This is the top of a box-shaped truck that carries one end of a cutting bridge. Its datum is the front right corner; sizes run left, then back. The deck closes a housing 360 wide and 810 long over the outer faces of its 6 mm steel walls.

The bridge stands on a pad of 304 x 170, centred at 190, 525, and presses with up to 1.5 kN. A console of about 40 kg is screwed down with M6 at 40 and 340 left, 110 and 215 back, from above only. Three lines pass through: a cable bundle needing a 50 hole at 220, 495; a torch lead needing 32 at 214, 577; and a conduit needing 54 at 290, 90. Dust must stay out. One per machine, 30 a year.

I cut the deck from 8 mm S235 plate by laser, 360 x 810, flush with the outer faces of the walls, to which it is welded.

The bridge's load settles the thickness. I count only the strip of deck under the pad, 170 wide, spanning 348 between the walls, and leave out the pad's own stiffness. The weakest section runs through both cable holes, 40 from mid-span, where 88 mm of width remains. There 1.5 kN at the pad's middle gives 106 N m, and with 88 x 8² / 6 = 939 mm³ the stress is 113 MPa.

The 8 mm also takes M6 threads for the four console screws, so no nuts are needed inside the closed housing. The three openings are plain round holes that take standard grommets. Those for the cables and the conduit keep the dust out, and the torch lead passes through the housing in a tube of its own.

CAD program (CadQuery, mm):

```python
"""Main deck. The front right corner, the brief's datum, is at x = 45, y = -525; x runs right, y back, and the underside is z = 0."""

import cadquery as cq

LEFT_X = -1115
LEFT_RAIL = 20
MAIN_X = (-315, 45)
MAIN_Y = (-525, 285)
DECK_T = 8
LEAD_HOLE = 32
CABLE_HOLE = 50
RISER = (-1270, -30)
LEAD_RISER = (-1264, 52)
CONSOLE_SCREWS = [(x, y) for x in (-340, -40) for y in (110, 215)]
CONTROL_WAY = (-290, 90)
CONDUIT_HOLE = 54


def span(ends):
    return ends[1] - ends[0]


MAIN_RAIL_X = LEFT_X + LEFT_RAIL
DECK_RISER, DECK_LEAD = ((x - MAIN_RAIL_X, y) for x, y in (RISER, LEAD_RISER))
DECK_CONDUIT = (MAIN_X[1] + CONTROL_WAY[0], MAIN_Y[0] + CONTROL_WAY[1])

deck = (
    cq.Workplane("XY", origin=(MAIN_X[0], MAIN_Y[0], 0))
    .box(span(MAIN_X), span(MAIN_Y), DECK_T, centered=False)
    .faces(">Z")
    .workplane(origin=(0, 0, 0))
    .pushPoints([DECK_RISER])
    .hole(CABLE_HOLE)
    .pushPoints([DECK_CONDUIT])
    .hole(CONDUIT_HOLE)
    .pushPoints([DECK_LEAD])
    .hole(LEAD_HOLE)
    .pushPoints([(MAIN_X[1] + a, MAIN_Y[0] + b) for a, b in CONSOLE_SCREWS])
    .hole(6)
)

result = deck
```
